Design the arm that carries a rear motor of a quadcopter, usable on the left and the right. From the craft's centre, both axes pointing away from it, the motor stands at (109.5, 124.5) mm. Plates clamp the root from above and below with M3 screws at (8, 9) and (19.5, 22); a hex key must pass at (15.25, 15.25). The root butts on a key block along x + y = 7, and neighbouring arms fill the space beyond both axes. The motor has four M3 screws on a 19 mm circle, at 45 degrees to the arm, a bell 33.5 mm across that needs guarding in a crash, and a 5.7 mm screw head on its axis that dips 0.25 mm below its foot. It lifts with 20 N. The yearly need is 1,000, without carbon-fibre sheet.

A flat piece can be turned over, so one outline routed from phenolic laminate serves both sides. It is 6 mm thick and narrows from 15 mm at the body to about 10 before the motor, as the bending moment falls.

At the outer root screw the moment is 20 x 136.4 = 2,730 N mm. The 12.1 mm left beside the hole bears 38 MPa, which the laminate stands. It is soft, though: with E about 7 GPa the motor rises about 9 mm at full thrust. I accept that for gentle flight only; hard flying needs a stiffer sheet in the same outline.

The root is mitred to the key block with 0.07 mm of clearance, and three 3.2 mm holes take the screws and the hex key. A 7.2 mm hole under the motor clears its shaft screw. Beyond the motor the pad runs out to a blunt, skewed point, nearly 7 mm past the bell, which meets an obstacle from that side before the bell does.

The part in CadQuery (millimetres):

```python
"""Rear arm."""

import math
import cadquery as cq

REAR_MOTOR = (109.5, 124.5)
ARM_T = 6
M3_HOLE = 3.2
STACK = 30.5  # standard 30.5 x 30.5 M3 flight stack
STACK_HOLES = [(sx * STACK / 2, sy * STACK / 2) for sy in (1, -1) for sx in (1, -1)]
REAR_ARM_HOLES = [(8, 9), (19.5, 22)]
ARM_WIDTHS = ((35, 15), (120, 11))  # distance from the stack, width there
ROOT_GAP = 0.05
KEY_REACH = 7
SHAFT_RELIEF = 7.2
MOTOR_PCD = 19  # standard motor foot: four M3 on a 19 circle
FOOT_TURN = 45  # from the arm to the first screw: the leads leave between two ears, and one motor fits every corner


def rounded(corners, thickness):
    """A plate through corners (x, y, radius)."""
    plate = cq.Workplane("XY").polyline([c[:2] for c in corners]).close().extrude(thickness)
    for x, y, radius in corners:
        if radius:
            corner = cq.selectors.NearestToPointSelector((x, y, thickness / 2))
            plate = plate.edges("|Z").edges(corner).fillet(radius)
    return plate


def arm_angle(motor):
    return math.degrees(math.atan2(motor[1], motor[0]))


def arm_width(u):
    (u0, w0), (u1, w1) = ARM_WIDTHS
    return w0 + (w1 - w0) * (u - u0) / (u1 - u0)


def on_arm(motor, u, v):
    """x, y of a place u along the arm and v to its left."""
    a = math.radians(arm_angle(motor))
    return u * math.cos(a) - v * math.sin(a), u * math.sin(a) + v * math.cos(a)


def arm_edge(motor, u, side):
    return on_arm(motor, u, side * arm_width(u) / 2)


def arm(motor, holes, root, shoulder, pad):
    """root: where its outer edge leaves the mitre; shoulder: its inner edge at the body; pad: corners about the motor."""
    neck = math.hypot(*motor) - 22
    key = KEY_REACH + ROOT_GAP
    corners = [(ROOT_GAP, key, 0), (key, ROOT_GAP, 0), (root, ROOT_GAP, 2), (*arm_edge(motor, ARM_WIDTHS[0][0], -1), 0), (*arm_edge(motor, neck, -1), 20),
               *[(motor[0] + x, motor[1] + y, r) for x, y, r in pad], (*arm_edge(motor, neck, 1), 14), (*arm_edge(motor, ARM_WIDTHS[0][0], 1), 0), *shoulder]
    return (
        rounded(corners, ARM_T)
        .faces(">Z").workplane(origin=(0, 0, ARM_T))
        .pushPoints([*holes, STACK_HOLES[0]]).hole(M3_HOLE)
        .faces(">Z").workplane(origin=(*motor, ARM_T))
        .hole(SHAFT_RELIEF)
        .faces(">Z").workplane(origin=(*motor, ARM_T))
        .polarArray(MOTOR_PCD / 2, arm_angle(motor) + FOOT_TURN, 360, 4).hole(M3_HOLE)
    )


pad = [(5, -15, 12), (15.5, -6, 11), (10, 22, 3), (-1, 22.5, 3), (-14.5, 3, 12)]

result = arm(REAR_MOTOR, REAR_ARM_HOLES, 11, [(ROOT_GAP, 12.5, 2)], pad)
```
